Behind a thruster's propeller sits the part that passes all its thrust to a ball bearing: 186 N ahead, 118 N astern, at 2,600 r/min in seawater.

Datum: the hub's rear face, aft positive. The hub is 49 mm across with a 33 mm eye. Three M3 threads lie on a 38.5 mm circle, beyond the hub's 3 mm web, and your part shares their screws. The bearing is 9 × 26 × 8 mm and stands from 10 to 18 mm aft. Its inner ring is fixed on a still stem; its outer ring turns with you and must be held both ways. Ahead of it, still disc springs are 18 mm across and end 7.5 mm aft; a still seat, 14 mm across, fills the 2.5 mm between them and the bearing. Behind it a still washer, 12 mm across, is fitted last, from aft.

Sandy water comes through the hub's eye and should leave before it reaches the bearing. 350 a year.

Thrust ahead pushes the bearing forward, so a solid shoulder behind its outer ring takes the larger load, and a circlip in a 27.2 mm groove takes the smaller one astern. The seat is 25.99 mm, a light press.

I turn the cone from 316 bar, which stands the seawater. A 32.95 mm spigot, 2.5 mm long, centres it in the hub's eye. Outside, it continues the hub's 49 mm and tapers to 24 mm at 23 mm aft.

The screws sit in three notches 6.5 mm wide, on a floor 5 mm thick, so that a key reaches them from behind. The rear eye is 12.6 mm, and the washer passes it with 0.3 mm all round.

Ahead of the bearing the bore widens to 30 mm. Three radial vents of 2.5 mm, drilled 2.2 mm behind the hub, lead out of that room between the screws. As the cone spins, water and sand are flung out there.

The model, in CadQuery:

```python
"""Tail cone. Carries the bearing that takes all thrust: ahead through the shoulder, astern through the circlip.
The hub's water and its sand are flung out through the vents, ahead of the bearing. z = 0 meets the propeller, and z points forward, so that aft is negative.
STEM_END_Z, HUB_Z, TAIL_Z and the -89 in TAIL_TIP count from the thruster tube's rear face, 66 mm ahead of z = 0."""

import cadquery as cq

SLIP = 0.05
LIGHT_PRESS = 0.01
EDGE = 0.3
STEM_END_Z = -84
HUB_Z = -30.5
HUB_D = 49
HUB_L = 35.5
HUB_EYE = 33
HUB_SCREWS = 3
HUB_PCD = 38.5
HUB_SCREW = (3, 12)
FIRST_HUB_SCREW = 90
TAIL_TIP, TAIL_KNEE, TAIL_SPIGOT, TAIL_FLOOR, TAIL_NOTCH = (24, -89), (6, 4), 2.5, 5, 6.5
TAIL_ROOM, TAIL_RELIEF, TAIL_EYE, TAIL_VENT = (30, 4), (21, 2), 12.6, (2.5, 2.2)  # vent: diameter, distance behind the propeller
TAIL_BEARING = (9, 26, 8, 14.4)  # 629, which bears 370 N along its axis in ceramic: bore, outside, width, inner ring
CIRCLIP_GROOVE = (27.2, 1.3)
TAIL_Z = HUB_Z - HUB_L
CLEARANCE = {2: 2.2, 2.5: 2.7, 3: 3.4, 4: 4.5}


def rims(part, d, z):
    """The round edges about Z at (diameter, z)."""
    return part.edges("%CIRCLE").filter(
        lambda e: abs(2 * e.radius() - d) < 1e-3 and (e.Center() - cq.Vector(0, 0, z)).Length < 1e-3
    )


HUB_ANGLES = [FIRST_HUB_SCREW + k * 360 / HUB_SCREWS for k in range(HUB_SCREWS)]

tip, shoulder, seat, (groove_d, groove_w) = TAIL_TIP[1] - TAIL_Z, STEM_END_Z - TAIL_Z, TAIL_BEARING[1] - LIGHT_PRESS, CIRCLIP_GROOVE
pilot, (room_d, room_l), (relief_d, relief), (vent_d, vent) = HUB_EYE - SLIP, TAIL_ROOM, TAIL_RELIEF, TAIL_VENT

# corners of the turned shape: (diameter, z)
corners = [
    (room_d, TAIL_SPIGOT), (pilot, TAIL_SPIGOT), (pilot, 0), (HUB_D, 0), (HUB_D, -TAIL_KNEE[0]), (TAIL_TIP[0], tip),
    (TAIL_EYE, tip), (TAIL_EYE, shoulder - relief), (relief_d, shoulder - relief), (relief_d, shoulder), (seat, shoulder),
    (seat, (seat - room_d) / 2 - room_l), (room_d, -room_l),
]
cone = (
    cq.Workplane("XZ")
    .polyline([(d / 2, z) for d, z in corners])
    .close()
    .revolve(360, (0, 0, 0), (0, 1, 0))
)
cone = rims(cone, HUB_D, -TAIL_KNEE[0]).fillet(TAIL_KNEE[1])
cone = rims(cone, TAIL_TIP[0], tip).fillet(2)

groove = cq.Workplane("XY", origin=(0, 0, shoulder + TAIL_BEARING[2])).circle(groove_d / 2).extrude(groove_w)
cone = cone.cut(groove)
cone = rims(cone, pilot, TAIL_SPIGOT).chamfer(EDGE)

floor = cq.Workplane("XY", origin=(0, 0, -TAIL_FLOOR))
notches = (
    floor.polarArray(HUB_PCD / 2 + TAIL_NOTCH, FIRST_HUB_SCREW, 360, HUB_SCREWS)
    .slot2D(3 * TAIL_NOTCH, TAIL_NOTCH)
    .extrude(tip)
)
screw_holes = (
    floor.polarArray(HUB_PCD / 2, FIRST_HUB_SCREW, 360, HUB_SCREWS)
    .circle(CLEARANCE[HUB_SCREW[0]] / 2)
    .extrude(TAIL_FLOOR)
)
cone = cone.cut(notches).cut(screw_holes)

vent_hole = cq.Workplane("YZ", origin=(0, 0, -vent)).circle(vent_d / 2).extrude(HUB_D)
for a in HUB_ANGLES:
    cone = cone.cut(vent_hole.rotate((0, 0, 0), (0, 0, 1), a + 180))

result = cone
```
